Where the robot's left pillar turns into its cross-beam, a white cover has to hide the frame tube. Use the pillar's own axes: u forward, y outward from the robot's middle, s up from the seam with the cover below. The pillar leans back 9.5°.

The cover below has its face at y = 255 and is 86 mm wide. At y = 122 the neck cover takes over; its top rises 0.7° toward the front and lies at s = 120 on the centre line. The dark inner cover begins 30 mm inside the outer face. It has two 3.6 mm screw holes at u = ±32.5, s = 12, whose outer ends lie at y = 242.

The tube spans u = ±25. Its outer face is at y = 247, its top at s = 106.5, and its outer bend radius is 87.5. Hands knock and wipe this corner daily. No screw may show. 1,000 a year.

PC-ABS takes knocks better than plain ABS, and moulding gives the curved face, the flanks and the screw bosses in one piece.

The shell is 3 mm thick. Its face at y = 255 turns through a 90 mm radius into a top that rises 2° toward the neck. This follows the tube's bend and stays at least 5 mm clear of it: 5 mm at the side, and over the top from 6 mm at the tube's front edge to 13 mm at its rear. The top is level although the pillar leans, so it runs on into the neck, with a step of at most 0.6 mm at the flanks. Flanks reach 29.6 mm in, which leaves a 0.4 mm seam to the inner cover.

The flanks and the lower end have 0.7° of draft along y, so a two-plate mould opens without slides. Two 6 mm bosses with 2.3 mm pilot holes take tapping screws from inside. The holes stop 3 mm short of the outer face. Both screws sit at the lower end, and alone they do not hold down the end by the neck. It lies 120 mm from them, and their 6 mm bosses give a lever of only 3 mm: a cloth that catches the edge and lifts with 20 N would ask 20 × 120 / (2 × 3) = 400 N of each screw, and the end could rise 0.4 × 120 / 12 = 4 mm before the flanks' lower corners met the inner cover. So two ribs under the top, at u = ±15, reach 8 mm under the neck cover's 3 mm wall, which slides over them from behind. Their upper edges lie 3.6 mm below the outer face there, so the end rises only 0.4 to 0.8 mm before they hold it. With 10 N on each tip they bear 10 × 8 / (1.1 × 4.4² / 6) = 23 MPa, under half of the 50 MPa or so at which PC-ABS yields. But the rear rib has the smaller gap and touches first. Until the top twists far enough for the front one to help, it may bear all 20 N, or 45 MPa: still below yield, with little to spare.

The ribs are 5 mm high at y = 122 and run on outward until they end in the bend, at y = 192. If they stopped sooner, they would trap the mould's core, which leaves along y. With 0.35° of draft on each side they thicken from 1 mm at the tips to 1.7 mm where the bend begins. That is under 0.6 of the wall, so sink marks hardly show on top. The front rib comes nearest to the tube and clears it by 2.8 mm.

The part in OpenSCAD (millimetres):

```openscad
// Left shoulder cover. x is u and z is s, but s starts at the pillar's foot here: the seam with the cover below, the brief's s = 0, lies at 746.

$fn = 96;
eps = 0.01;

WALL = 3;
SEAM = 0.4;
DRAFT = tan(0.7);
SIDES = [1, -1];  // forward, back
PILOT = 2.3;
BOSS_D = 6;
LEAN = 9.5;
MAST_Z = 270;
PILLAR_W = 86;
PILLAR_Y = 255;
BULGE = 15;
WHITE_T = 30;
SEAM_S = 746;
SHOULDER_Z = 1120;
SHOULDER_R = 90;
SHOULDER_END = 122;
SHOULDER_RISE = tan(2);
COVER_SCREW_U = 32.5;
BOSS_DEPTH = 13;
COVER_SCREW_S = 758;
RIB_U = 15;
RIB_TIP = 114;
RIB_T = 1;  // thickness at the tip
RIB_H = 5;
RIB_DROP = 0.6;  // the drop clears the neck cover's wall

// A profile (y, z), drawn out along x to both sides.
module prism_x(width) {
    rotate([90, 0, 90])
        linear_extrude(width, center = true)
            children();
}

// From the upright mast's frame to the pillar's.
module from_mast() {
    rotate([0, LEAN, 0])
        translate([0, 0, -MAST_Z])
            children();
}

// All that lies more than depth inside the arch's white face.
module arch_body(depth) {
    y = PILLAR_Y - depth;
    top = SHOULDER_Z - depth;
    r = SHOULDER_R - depth;
    back = -100;
    from_mast()
        prism_x(800)
            offset(r = r, $fn = 360)
                offset(delta = -r)
                    polygon([
                        [back, 800],
                        [y, 800],
                        [y, top + depth * SHOULDER_RISE],
                        [back, top + (PILLAR_Y - back) * SHOULDER_RISE]
                    ]);
}

// Half the pillar's width at y: the flanks are drafted away from the seam between white and dark.
function half_width(y) = PILLAR_W / 2 + (PILLAR_Y + BULGE - WHITE_T - y) * DRAFT;

// The room between the cover's two flanks.
module flanks(inset) {
    near = half_width(60) - inset;
    far = half_width(300) - inset;
    translate([0, 0, 700])
        linear_extrude(290)
            polygon([[near, 60], [far, 300], [-far, 300], [-near, 60]]);
}

// The cover's length of the pillar, from the neck outward; its lower end is drafted like the white flanks.
module above_seam() {
    lean = [for (y = [SHOULDER_END, 300])
        [y, SEAM_S + SEAM / 2 + (y - PILLAR_Y + WHITE_T) * DRAFT]];
    prism_x(200)
        polygon(concat(lean, [[300, 980], [SHOULDER_END, 980]]));
}

// Where the cover's bosses meet the wells of the inner cover.
module at_cover_screws() {
    for (k = SIDES)
        translate([k * COVER_SCREW_U, PILLAR_Y - BOSS_DEPTH, COVER_SCREW_S])
            rotate([-90, 0, 0])
                children();
}

module boss() {
    length = BOSS_DEPTH - 1;
    cylinder(h = length, r1 = BOSS_D / 2, r2 = BOSS_D / 2 + DRAFT * length);
}

// A cored hole for a tapping screw; it narrows toward its floor.
module pilot() {
    depth = BOSS_DEPTH - WALL;
    r = (PILOT + 0.1) / 2;
    translate([0, 0, -eps])
        cylinder(h = depth + eps, r1 = r, r2 = r - 0.8 * DRAFT * depth);
}

module white_cover() {
    difference() {
        union() {
            difference() {
                intersection() {
                    arch_body(0);
                    flanks(0);
                    above_seam();
                }
                arch_body(WHITE_T - SEAM);
                intersection() {
                    arch_body(WALL);
                    flanks(WALL);
                }
            }
            at_cover_screws() boss();
        }
        at_cover_screws() pilot();
    }
}

// Two ribs under the top, whose tips reach under the neck cover. They run on into the bend, so that the mould's core comes out along y.
module neck_ribs() {
    root = 220;  // past the bend's inner face, which cuts the ribs off
    under = SHOULDER_Z - WALL + (PILLAR_Y - SHOULDER_END) * SHOULDER_RISE;  // the top's inner face at the neck
    lower = [for (y = [RIB_TIP, root]) [y, under - RIB_H - (y - SHOULDER_END) * DRAFT]];
    upper = [
        [root, SHOULDER_Z + 10],
        [SHOULDER_END, SHOULDER_Z + 10],
        [SHOULDER_END, under - RIB_DROP],
        [RIB_TIP, under - RIB_DROP - (SHOULDER_END - RIB_TIP) * DRAFT]
    ];
    tip = RIB_T / 2;
    base = RIB_T / 2 + (root - RIB_TIP) * DRAFT / 2;
    intersection() {
        from_mast()
            prism_x(800)
                polygon(concat(lower, upper));
        arch_body(WALL / 2);
        for (k = SIDES)
            translate([k * RIB_U, 0, 800])
                linear_extrude(100)
                    polygon([[tip, RIB_TIP], [base, root], [-base, root], [-tip, RIB_TIP]]);
    }
}

union() {
    white_cover();
    neck_ribs();
}
```
